Needed: the backrest of a wooden phone stand, 2,000 a year, for indoor use. The datum is the front edge of its foot, at mid-width.

- It stands on a flat pine base that swells across its width, and leans back 16 degrees from square to it.
- Four 6 mm dowels stand 17 proud of the base, square to it, 11.5 behind the datum, at 20 and 60 either side. Two 4 mm wood screws enter 22.5 in the same row, at 40 either side.
- A phone up to 85 wide and 165 high leans on the front, centred 17 to the right.
- Right edge, above the phone: a watch on a closed strap, 18 to 24 wide, at least 140 round.
- Left edge: two key bunches, 80 long, clear of the base; ring bore 16.8.
- A hand pushes 50 N rearwards at the top or where the watch hangs.
- Room: 190 wide, 275 up the slope. Mass: 0.35 kg at most.

Thickness follows from the dowels. A 6 mm hole, 18.5 deep and leaning 16 degrees in the board, takes up 10.9 mm of it; with 3 mm of wood on each side that makes 16.9. Planed 18 mm pine is the stock size, and keeps the piece near 0.3 kg.

The grain runs up the slope, so the foot swells with the base. The foot is one sawn bevel, and a jig drills its holes square to that.

The watch slot starts at 183, above the phone. It is 18 wide and 65 deep, and leaves an arm 44 high with a girth of 124, inside the smallest strap. The arm's grain runs across its root, so the slot ends in a full radius: 50 N at the tip gives about 1.2 MPa, against an estimated 2 to 3.

For the keys, two 45 degree slots are routed in the left edge, 80 apart. Round recesses from the rear thin the horns to 10, so their 14.4 diagonal passes the rings.

CAD program (CadQuery, mm):

```python
"""Backboard, lying on its back.

x runs up the slope from the datum, the front face is z = 0 and the left edge is at +y.
"""

import math

import cadquery as cq

BOARD = 18
EDGE_R = 1.5  # eased edges
BACK_L, BACK_W = 245, 150
LEAN = 16  # degrees from square to the base
TOP_R = 30
WATCH_X, WATCH_W = 192, 18
WATCH_DEPTH = 65  # one strap of 24 lies on the level part of the arm
MOUTH_R = 2  # corners at the mouths of slot, hooks and recesses
HOOK_X = (105, 185)  # two key hooks in the left edge, a bunch's length apart
HOOK_W, HOOK_INSET, HOOK_ANGLE = 10, 12, 45
HORN_T = 10  # each hook's horn passes through a 20 mm split ring, bore 16.8
RECESS_R = 24  # a round recess in the rear face thins the horn
DOWEL_D = 6
ROW_BACK = 11.5  # behind the foot's front edge, so that 3 mm of wood stay round each hole
DOWEL_Y = (-60, -20, 20, 60)
DOWEL_DEPTH = 18.5  # in the backboard, with room for glue
SCREW_Y = (-40, 40)
PILOT_D = 2.5
PILOT_DEPTH = 24
DOWEL_SPOTS = [(ROW_BACK, y) for y in DOWEL_Y]
SCREW_SPOTS = [(ROW_BACK, y) for y in SCREW_Y]
LEAN_SIN, LEAN_COS = math.sin(math.radians(LEAN)), math.cos(math.radians(LEAN))
FOOT = cq.Plane(
    origin=(0, 0, 0), xDir=(LEAN_SIN, 0, -LEAN_COS), normal=(-LEAN_COS, 0, -LEAN_SIN)
)  # the base's top as the backboard meets it, z out of the foot


def backboard_layer(thickness, rear=False):
    """The front face has the key hooks; the rear face has a recess in the place of each."""
    layer = (
        cq.Workplane("XY")
        .moveTo(BACK_L / 2, 0)
        .rect(BACK_L, BACK_W)
        .extrude(-thickness)
        .edges("|Z and >X")
        .fillet(TOP_R)
        # Watch slot
        .moveTo(WATCH_X, -BACK_W / 2)
        .slot2D(2 * WATCH_DEPTH, WATCH_W, 90)
        .cutBlind(-thickness)
    )
    # Key hooks
    if rear:
        layer = (
            layer.pushPoints([(x, BACK_W / 2) for x in HOOK_X])
            .circle(RECESS_R)
            .cutBlind(-thickness)
        )
    else:
        reach = 2 * HOOK_INSET
        dx = reach * math.cos(math.radians(HOOK_ANGLE))
        dy = reach * math.sin(math.radians(HOOK_ANGLE))
        layer = (
            layer.pushPoints([(x + dx, BACK_W / 2 - HOOK_INSET + dy) for x in HOOK_X])
            .slot2D(2 * reach + HOOK_W, HOOK_W, HOOK_ANGLE)
            .cutBlind(-thickness)
        )
    return (
        layer.edges("|Z")
        .filter(
            lambda e: 1 < e.Center().x < BACK_L - TOP_R - 1
            and abs(e.Center().y) > BACK_W / 2 - 0.01
        )
        .fillet(MOUTH_R)
        .faces("|Z")
        .edges()
        .filter(lambda e: e.Center().x > 1)
        .fillet(EDGE_R)
    )


# The hooks are as thick as their horns, the rest as the board
backboard = backboard_layer(HORN_T).union(backboard_layer(BOARD, rear=True))
# Bevelled foot
backboard = backboard.cut(cq.Workplane(FOOT).rect(4 * BOARD, 2 * BACK_W).extrude(BOARD))
# Dowel and pilot holes, square to the bevel
backboard = (
    backboard.copyWorkplane(cq.Workplane(FOOT))
    .pushPoints(DOWEL_SPOTS)
    .hole(DOWEL_D, DOWEL_DEPTH)
    .pushPoints(SCREW_SPOTS)
    .hole(PILOT_D, PILOT_DEPTH)
)

result = backboard
```
